Nine M10 screws of class 12.9, on a 92 mm circle, clamp a robot's cast aluminium upper arm to its shoulder reducer, each with about 56 kN. A washer piece is needed under their 16 mm heads that keeps the pressure on the aluminium below 200 MPa; it lies at the bottom of a round recess 112 mm across, and an earth terminal and the cables take up the middle to a radius of 30 mm. 1,000 a year, in a dry, closed space.

Straight under a head, the aluminium would carry 56,000 N on the 106 mm² between the 16 mm head and its 11 mm hole, or 530 MPa. It would creep and the screws would go slack.

One ring under all nine heads spreads the load and cannot turn or get lost like loose washers. At 4 mm thick, the force spreads at 45° to about 24 mm across. Less what the ring's edges cut off, that is some 315 mm² a screw, or about 180 MPa. The 530 MPa now falls on the ring itself, so mild steel would dent; wear steel of 450 HB does not.

The outside is 111 mm, which drops into the recess with 0.5 mm all round. The 72 mm bore leaves the terminal free and keeps 4.5 mm of metal inside the holes. The ring is laser-cut, since plate this hard is slow to drill, then tumbled and blackened.

The model, in OpenSCAD:

```openscad
// J2 clamp ring.

$fn = 180;

eps = 0.01;

clear_m10 = 11;

out_bolts_d = 92;
out_bolts_count = 9;

hub_d = 112;
inner = 72;
thickness = 4;


// A bolt circle.
module circle_of(d, count, first = 0) {
    for (k = [0 : count - 1])
        rotate([0, 0, first + k * 360 / count])
            translate([d / 2, 0, 0])
                children();
}


difference() {
    cylinder(h = thickness, r = hub_d / 2 - 0.5);

    translate([0, 0, -eps])
        cylinder(h = thickness + 2 * eps, d = inner);

    circle_of(out_bolts_d, out_bolts_count)
        translate([0, 0, -eps])
            cylinder(h = thickness + 2 * eps, d = clear_m10);
}
```
